A large router stands on eight levelling feet set just outside its bed, and this part joins each foot to the bed. Take the foot's axis, at the height of the bed's underside, as datum. The bed's side tube is 200 mm wide with 15 mm corner radii; its outer face is 53 mm inboard of the axis. The foot has an M20 stud, locked from above by a nut 30 mm across flats. Two upright stiffeners, 10 mm thick and centred 42 mm either side of the axis, stand on the part and run 85 mm out from the tube's face. At worst one foot pushes up with 15 kN. The bed's underside is 55 mm above a dusty shop floor. The shop needs 320 a year.

The foot pushes up outside the tube, so the part is a short cantilever. A flat S235 plate, laser-cut and welded under the tube, does this without a bend.

It is 120 mm wide, which leaves 13 mm outside each stiffener for a weld. It runs 40 mm past the foot's axis, 8 mm beyond the stiffeners' ends. Inboard it reaches 238 mm, to where the flat of the tube's underside ends.

The flat begins 68 mm from the axis. There 15 kN gives 1,020 N m, and a 120 x 20 section has a modulus of 8,000 mm³, so the stress is 128 MPa even without the stiffeners. The 20 mm thickness also gives the M20 thread one diameter of engagement. The corners have 10 mm radii.

CAD program (FreeCAD, mm):

```python
"""Outrigger. Its origin is the levelling foot's thread."""

import FreeCAD as App
import Part
from FreeCAD import Vector

FOOT_X = 798
OUTRIGGER = (560, 838, 120, 20)

x0, x1, wide, thick = OUTRIGGER
plate = Part.makeBox(x1 - x0, wide, thick, Vector(x0 - FOOT_X, -wide / 2, -thick))
corners = [e for e in plate.Edges if e.BoundBox.ZLength > thick / 2]
plate = plate.makeFillet(10, corners)
plate = plate.cut(Part.makeCylinder(20 / 2, thick, Vector(0, 0, -thick)))

result = plate
Part.show(result)
```
